Design the incubator's outer shell. Datum: bench under the heated well's centre; x forward, z up, mm.

- Chassis: z 8, y ±117 to x 108, ±114.6 to x 128, then ±112.5 to x 236.5. Rear flange at x -113.4, 170 wide, to z 85; its mains inlet (y 32, z 28) stays reachable.
- Deck: x -112 to 114, y ±94.5, front corners R21. Skirt at z 150 squeezes a 3 x 3 gasket to 2. Its lagged well, 205 x 167, hangs through you. Its hinge runs behind it at x -118, z 160, y ±91, and swings down to z 150.5; leave the rear open there.
- M3 studs, 12 long, from below: (±70, ±88.2), shoulder z 144.2, into the deck; (208, ±72), shoulder z 94.2, into you.
- Keypad: 35° slope, centre (178, 0, 134.2), film 192 x 99. On it, as (y, up the slope): pane 85 x 22 x 1 at (0, 12.5); the film's raised keys, 27 x 12 at (±70, 18), (±70, -22), 12 round at (±17.8, 32), (±35.6, 32), 12 x 27 at (0 and ±27.5, -21.5); 10 mm caps (±70, 18), (±70, -22); 6 mm caps (±17.8, 34), (±35.6, 34), (0 and ±27.5, -14 and -29); 3 mm lamps (0, ±17.8, ±35.6; 42.5). Display 116 x 37 at (0, 12), its 94 x 27 bezel 3.4 behind. Board 16.4 behind, screws (±54, 34.5), (8.9, 34.5), (±50, -22), (13.75, -21.5).

About 65 °C, mains inside, ethanol wiping. Cooling air must pass. 1,000 yearly.

With mains inside and 65 °C at the wall, flame-rated ABS is enough. A thousand a year of this shape justifies an injection mould. The wall is 2.8 mm, and sides, nose and rear lean 2.4 to 5.5° for the pull.

Air passes through 28 slots a side, 4.5 x 29 mm, formed by slides that pull outwards. An arch in the rear wall leaves the inlet open.

The deck lands on an inward ledge with a groove 2 mm deep, so a 3 mm gasket is squeezed by a third. Four ears on the ledge take the studs. Two ribbed bosses in the nose have 4 mm holes for M3 inserts.

The keypad's screw holes lie 35° off the pull. Their bosses therefore lean with the pull, and the 2.3 mm pilots are drilled afterwards. Cap holes run upright, with play round each cap. The face is sunk 0.6 mm under each key so that the film can give, and the pane lies flush in its own rebate.

The model, in CadQuery:

```python
"""Housing."""

import cadquery as cq
from math import atan2, copysign, cos, degrees, radians, sin, tan

SIDES = (-1, 1)


def slope(angle):
    return tan(radians(angle))


def corners(x, y):
    return [(i * x, j * y) for i in SIDES for j in SIDES]


def lifted(plane, height):
    """The plane, moved along its normal."""
    return cq.Plane(plane.toWorldCoords((0, 0, height)), plane.xDir, plane.zDir)


def rounded(outline, selector, r):
    """The outline's wire with the selected corners rounded."""
    return outline.val().fillet2D(r, outline.vertices(selector).vals())


WALL = 2.8
RIM, REAR, NOSE, HALF = 5, -120, 242, 116.5  # the foot of the walls
REAR_DRAFT, NOSE_DRAFT, SIDE_DRAFT = 2.4, 5.5, 3
NOSE_BOW, NOSE_R, REAR_R, EDGE_R = 4, 38, 5, 2
KNEE_X, KNEE_Z, KNEE_R, TOP_FALL, PANEL_ANGLE = 129, 171.5, 50, 1.8, 35
CHEEK, CHEEK_BAND, CHEEK_TOP, CHEEK_TOE, CHEEK_LEAN, CHEEK_R, CHEEK_BLEND = 4.5, 28, 138, 167, 14, 64, 60
VENT_LONG, VENT_WIDE, VENT_LEAN, VENT_PITCH, VENT_COUNT = 29, 4.5, 13, 10.3, 7
VENT_GROUPS, VENT_ROWS = (-50.5, 55.5), (63, 29)  # x in the upper row; z
ARCH_WIDE, ARCH_TOP, ARCH_R = 148, 80, 8
BEVEL, LEDGE_Z, LEDGE_WIDE = 4.5, 150, 4.9  # the ledge lies under the deck's skirt, far from the hot well
GASKET, GROOVE = 3, 2  # the deck's square gasket and the depth of its groove
PILOT = 2.3
BOSS_D = 6.5
DRAFT, SHUT_DRAFT = 0.6, 3.5  # on ribs and bores; where steel shuts on steel
TIES, TIE_LONG, TIE_STUD, EAR_D = corners(70, 88.2), 135, 12, 7  # four rods tie the deck to the chassis, through ears of the ledge
NOSE_TIES, NOSE_TIE_LONG = [(208, side * 72) for side in SIDES], 85  # two more hold the nose
INSERT_D, INSERT_LONG, INSERT_BOSS = 4, 6, 8  # M3 heat-set inserts for the rods
FLANK = cq.Plane((0, -HALF, RIM), (1, 0, 0), (0, -1, slope(SIDE_DRAFT)))
PANEL_DOWN, PANEL_SINK, PANEL_BEVEL = 61.5, 2.5, 55
OVERLAY_WIDE = 192
OVERLAY_HIGH = 99
EMBOSS = 0.5
OVERLAY_R, OVERLAY_WAIST, OVERLAY_SWEEP = 16, -7, [(66, 32), (10, 54)]  # radius and turn of each arc below the waist
WINDOW_Y = 13
PANE, PANE_T, PANE_Y = (85, 22), 1, WINDOW_Y - 0.5  # it lies flush in a rebate, behind the film
BACKING = 0.25
KEY_RECESS = 0.6
RECESS_LEAN = 40
KEY_D = 12
KEY_PITCH = 17.8
GROUP_Y = 32
LAMP_Y = 42.5
GROUP_KEYS = [(i * KEY_PITCH, GROUP_Y) for i in (-2, -1, 1, 2)]
LAMPS = [(i * KEY_PITCH, LAMP_Y) for i in range(-2, 3)]
LONG_KEY, LONG_KEYS = 27, [(side * 70, y) for y in (18, -22) for side in SIDES]
ARROW_KEYS, ARROW_GAP = [(i * 27.5, -21.5) for i in (-1, 0, 1)], 7.5
SWITCHES = LONG_KEYS + [(x, y + 2) for x, y in GROUP_KEYS] + [(x, y + side * ARROW_GAP) for x, y in ARROW_KEYS for side in SIDES]  # the upper four clear the display
CAP_D = 6
WIDE_CAP_D = 10
CAP_TOP = 1
CAP_PLAY = 0.7
LAMP_PORT = 4.6
WINDOW_PORT = (15, 81.5)
SWITCH_HIGH = 16
KEY_GAP = 0.15
CAP_Z = BACKING + EMBOSS - KEY_GAP
CONTROL_DEEP = SWITCH_HIGH + CAP_TOP - CAP_Z
CONTROL_PILOT = 8.6
CONTROL_SCREWS = [(-54, 34.5), (8.9, 34.5), (54, 34.5), (-50, -22), (13.75, -21.5), (50, -22)]  # the middle two stand between the keys
KNEE = cq.Plane((KNEE_X, 0, KNEE_Z), (0, 1, 0), (sin(radians(PANEL_ANGLE)), 0, cos(radians(PANEL_ANGLE))))
PANEL = cq.Plane(KNEE.toWorldCoords((0, -PANEL_DOWN, -PANEL_SINK)), KNEE.xDir, KNEE.zDir)
DECK_Z = 160
DECK_REAR = -112
DECK_FRONT = 114
DECK_HALF = 94.5
DECK_BOW = 5
DECK_R = 21
FOOT_HIGH = 8
CHASSIS_T = 1.2
FLOOR_Z = FOOT_HIGH + CHASSIS_T
TIE_Z, NOSE_TIE_Z = FLOOR_Z + TIE_LONG, FLOOR_Z + NOSE_TIE_LONG


def bowed(rear, front, half, bow, corner):
    """A plan with a bowed front and round front corners."""
    plan = (
        cq.Workplane()
        .polyline([(front - bow, half), (rear, half), (rear, -half), (front - bow, -half)])
        .threePointArc((front, 0), (front - bow, half))
        .close()
    )
    return rounded(plan, ">X", corner)


def deck_plan(grow, rear):
    return bowed(rear, DECK_FRONT + grow, DECK_HALF + grow, DECK_BOW, DECK_R + grow)


def deck_ring(outside, inside):
    """A band that follows the deck's edge, between two distances inward from it."""
    return [deck_plan(-inward, DECK_REAR + inward) for inward in (outside, inside)]


KEY_PADS = [(LONG_KEYS, LONG_KEY, KEY_D), (GROUP_KEYS, KEY_D, KEY_D), (ARROW_KEYS, KEY_D, KEY_D + 2 * ARROW_GAP)]


def overlay_plan(grow=0):
    x, y, r = OVERLAY_WIDE / 2 + grow, OVERLAY_HIGH / 2 + grow, OVERLAY_R + grow
    sweep, turned = [(x, OVERLAY_WAIST)], 0
    for radius, turn in OVERLAY_SWEEP:
        a, b = radians(turned), radians(turned + turn)
        px, py = sweep[-1]
        sweep.append((px + (radius + grow) * (cos(b) - cos(a)), py - (radius + grow) * (sin(b) - sin(a))))
        turned += turn
    plan = (
        cq.Workplane()
        .moveTo(r - x, y)
        .lineTo(x - r, y)
        .tangentArcPoint((x, y - r), relative=False)
        .lineTo(x, OVERLAY_WAIST)
    )
    for point in sweep[1:] + [(-px, py) for px, py in reversed(sweep)]:
        plan = plan.tangentArcPoint(point, relative=False)
    return plan.lineTo(-x, y - r).tangentArcPoint((r - x, y), relative=False).close().val()


def hull(inset):
    """The housing's outer body, taken in by inset."""
    top_fall, panel_fall = slope(TOP_FALL), slope(PANEL_ANGLE)
    flank = lifted(FLANK, -inset)
    high = CHEEK_TOP - RIM
    outline = (
        cq.Workplane(flank)
        .polyline([(-200, -60), (CHEEK_TOE + 60 * slope(CHEEK_LEAN), -60), (CHEEK_TOE - high * slope(CHEEK_LEAN), high), (-200, high)])
        .close()
    )
    cheek = (
        cq.Workplane(flank)
        .add(rounded(outline, ">(1,0,1)", CHEEK_R))
        .toPending()
        .extrude(CHEEK, taper=degrees(atan2(CHEEK_BAND, CHEEK)))
    )

    plans = [
        bowed(-220, NOSE - inset - rise * slope(NOSE_DRAFT), HALF - inset / cos(radians(SIDE_DRAFT)) - rise * slope(SIDE_DRAFT), NOSE_BOW, NOSE_R - inset)
        .moved(cq.Location((0, 0, RIM + rise)))
        for rise in (-100, 180)
    ]
    body = cq.Workplane(obj=cq.Solid.makeLoft(plans, True)).union(cheek).union(cheek.mirror("XZ"))

    rear = REAR + inset
    knee_x, knee_z = KNEE_X - inset * slope((PANEL_ANGLE + TOP_FALL) / 2), KNEE_Z - inset
    top = knee_z - (knee_x - rear) * top_fall
    profile = (
        cq.Workplane("XZ")
        .polyline([(rear, RIM), (260, RIM), (260, knee_z - (260 - knee_x) * panel_fall), (knee_x, knee_z), (rear + (top - RIM) * slope(REAR_DRAFT), top)])
        .close()
    )
    body = body.intersect(
        cq.Workplane("XZ").add(rounded(profile, ">Z", KNEE_R - inset)).toPending().extrude(150, both=True)
    )

    def on_cheek(edge):
        p = edge.positionAt(0.5)
        out = flank.toLocalCoords(cq.Vector(p.x, -abs(p.y), p.z)).z
        return min(abs(out), abs(out - CHEEK)) < 0.01 and RIM + 1 < p.z < CHEEK_TOP + 1 and REAR + 20 < p.x < CHEEK_TOE

    body = body.edges().filter(on_cheek).fillet(CHEEK_BLEND)
    body = body.faces("<X").edges().filter(lambda e: abs(e.Center().y) > 50).fillet(REAR_R - inset)
    if not inset:
        roof = body.faces().filter(lambda f: f.normalAt().z > 0.5)
        body = roof.edges().filter(lambda e: abs(e.Center().y) > 50 or not 0 < e.Center().x < 200).fillet(EDGE_R)
    return body


def deck_pocket(inset):
    """The bevelled pocket that takes the deck, open to the rear."""
    roof = cq.Plane((0, 0, KNEE_Z - KNEE_X * slope(TOP_FALL) + 0.5), (1, 0, slope(TOP_FALL)), (-slope(TOP_FALL), 0, 1))
    sections = [
        deck_plan(grow + inset, -130).moved(place)
        for place, grow in (
            (cq.Location((0, 0, LEDGE_Z - inset - GROOVE * bool(inset))), 0.3),
            (cq.Location((0, 0, DECK_Z - 1 - inset / 2)), 0.5),
            (cq.Location(lifted(roof, -inset / 2)), BEVEL + 0.5),
            (cq.Location((0, 0, 180)), BEVEL + 1),
        )
    ]
    return cq.Workplane(obj=cq.Solid.makeLoft(sections, True))


def panel_recess(inset):
    grow = 0.3 + inset * slope((90 - PANEL_BEVEL) / 2)
    sections = [
        overlay_plan(grow + rise * slope(PANEL_BEVEL)).moved(cq.Location(lifted(PANEL, rise - inset)))
        for rise in (0, PANEL_SINK + 0.5)
    ]
    return cq.Workplane(obj=cq.Solid.makeLoft(sections, True))


def housing_form(inset):
    return hull(inset).cut(deck_pocket(inset)).cut(panel_recess(inset))


def vents():
    places = [
        (x + (VENT_ROWS[0] - z) * slope(VENT_LEAN) + (i - (VENT_COUNT - 1) / 2) * VENT_PITCH, z)
        for x in VENT_GROUPS
        for z in VENT_ROWS
        for i in range(VENT_COUNT)
    ]
    return cq.Workplane("XZ").pushPoints(places).slot2D(VENT_LONG, VENT_WIDE, 90 + VENT_LEAN).extrude(130, both=True)


def arch():
    foot = ARCH_WIDE / 2 + 2
    top = foot - ARCH_TOP / slope(87)
    plane = cq.Workplane("YZ", origin=(REAR - 2, 0, 0))
    outline = plane.polyline([(-foot, 0), (foot, 0), (top, ARCH_TOP), (-top, ARCH_TOP)]).close()
    return cq.Workplane("YZ", origin=(REAR - 2, 0, 0)).add(rounded(outline, ">Z", ARCH_R)).toPending().extrude(12)


def ledge_opening():
    z = LEDGE_Z - GROOVE - WALL
    plan = deck_plan(-LEDGE_WIDE, DECK_REAR + LEDGE_WIDE).moved(cq.Location((0, 0, z)))
    return cq.Workplane(origin=(0, 0, z)).add(plan).toPending().extrude(GROOVE + WALL + 1, taper=-DRAFT)


def keypad_holes():
    long = len(LONG_KEYS)
    # upright for the mould and under the overlay
    holes = (
        cq.Workplane("XY", origin=(PANEL.toWorldCoords((0, PANE_Y, -PANE_T)) + cq.Vector(0, 0, 12)).toTuple())
        .placeSketch(cq.Sketch().rect(*WINDOW_PORT).vertices().fillet(2))
        .extrude(-22, taper=SHUT_DRAFT)
    )
    for places, d, deep in ((SWITCHES[:long], WIDE_CAP_D + 2 * CAP_PLAY, WALL / 2), (SWITCHES[long:], CAP_D + 2 * CAP_PLAY, WALL / 2), (LAMPS, LAMP_PORT, WALL * 0.75)):
        for x, y in places:
            foot = PANEL.toWorldCoords((x, y, -deep)) - cq.Vector(0, 0, 7)
            holes = holes.union(cq.Solid.makeCone(d / 2 - 7 * slope(SHUT_DRAFT), d / 2 + 7 * slope(SHUT_DRAFT), 14, foot))
    return holes


def drilled(d, deep, point=118):
    """What a drill takes out, down from z = 0."""
    return (
        cq.Workplane("XZ")
        .polyline([(0, 0), (0, -deep - d / 2 / slope(point / 2)), (d / 2, -deep), (d / 2, 0)])
        .close()
        .revolve(360, (0, 0, 0), (0, 1, 0))
    )


def make_housing():
    # each is ribbed to the nose's wall
    nose_bosses = (
        cq.Workplane(origin=(0, 0, NOSE_TIE_Z))
        .pushPoints(NOSE_TIES)
        .circle(INSERT_BOSS / 2)
        .extrude(20, taper=-DRAFT)
    )
    nose_ribs = (
        cq.Workplane(origin=(0, 0, NOSE_TIE_Z + 1))
        .pushPoints([(x + 12.5, y) for x, y in NOSE_TIES])
        .rect(25, 1.3)
        .extrude(19, taper=-DRAFT)
    )
    nose_bosses = nose_bosses.union(nose_ribs).intersect(housing_form(WALL / 2))

    housing = housing_form(0).cut(housing_form(WALL)).cut(arch())
    housing = housing.cut(ledge_opening()).cut(vents()).union(nose_bosses)
    for x, y in NOSE_TIES:
        foot = cq.Vector(x, y, NOSE_TIE_Z)
        housing = housing.cut(cq.Solid.makeCylinder(INSERT_D / 2, INSERT_LONG, foot))
        housing = housing.cut(cq.Solid.makeCone(INSERT_D / 2 - 0.1, INSERT_D / 2 - 0.3, TIE_STUD + 1.5, foot))

    ears = (
        cq.Workplane(origin=(0, 0, LEDGE_Z - GROOVE - WALL))
        .pushPoints([(x, y + copysign(1, y)) for x, y in TIES])
        .slot2D(2 + EAR_D, EAR_D, 90)
        .extrude(GROOVE + WALL, taper=DRAFT)
    )
    housing = housing.union(ears)
    housing = housing.union(cq.Workplane(origin=(0, 0, TIE_Z)).pushPoints(TIES).circle(EAR_D / 2 - 0.2).extrude(WALL))
    housing = housing.cut(cq.Workplane(origin=(0, 0, TIE_Z)).pushPoints(TIES).circle(1.7).extrude(TIE_STUD))

    ring = [wire.moved(cq.Location((0, 0, LEDGE_Z))) for wire in deck_ring(-0.1, GASKET + 0.3)]
    housing = housing.cut(cq.Workplane(origin=(0, 0, LEDGE_Z)).newObject(ring).toPending().extrude(-GROOVE))

    for places, wide, high in KEY_PADS:
        keys = cq.Workplane(lifted(PANEL, -KEY_RECESS)).pushPoints(places)
        keys = keys.slot2D(max(wide, high), KEY_D, 90 * (high > wide)) if wide != high else keys.circle(KEY_D / 2)
        housing = housing.cut(keys.extrude(2, taper=-RECESS_LEAN))
    rebate = (
        cq.Workplane(lifted(PANEL, -PANE_T))
        .pushPoints([(0, PANE_Y)])
        .placeSketch(cq.Sketch().rect(PANE[0] + 0.6, PANE[1] + 0.6).vertices().fillet(1))
        .extrude(2, taper=-RECESS_LEAN)
    )
    housing = housing.cut(rebate).cut(keypad_holes())

    seat, root = (lifted(PANEL, -deep) for deep in (CONTROL_DEEP, WALL - 0.5))
    lean = (CONTROL_DEEP - WALL + 0.5) * slope(PANEL_ANGLE + 2)
    for x, y in CONTROL_SCREWS:  # bosses that lean with the pull
        sections = [
            cq.Workplane(plane).pushPoints([(x, y + long / 2)]).slot2D(long + d, d, 90).val()
            for plane, d, long in ((seat, BOSS_D - 0.7, 0.2), (root, BOSS_D - 0.3, lean + 0.2))
        ]
        housing = housing.union(cq.Solid.makeLoft(sections))
    pilot = drilled(PILOT, CONTROL_PILOT).val()
    for x, y in CONTROL_SCREWS:
        mouth = cq.Plane(seat.toWorldCoords((x, y, 0)), seat.xDir, seat.zDir * -1)
        housing = housing.cut(cq.Workplane(obj=pilot.moved(cq.Location(mouth))))
    return housing


result = make_housing()
```
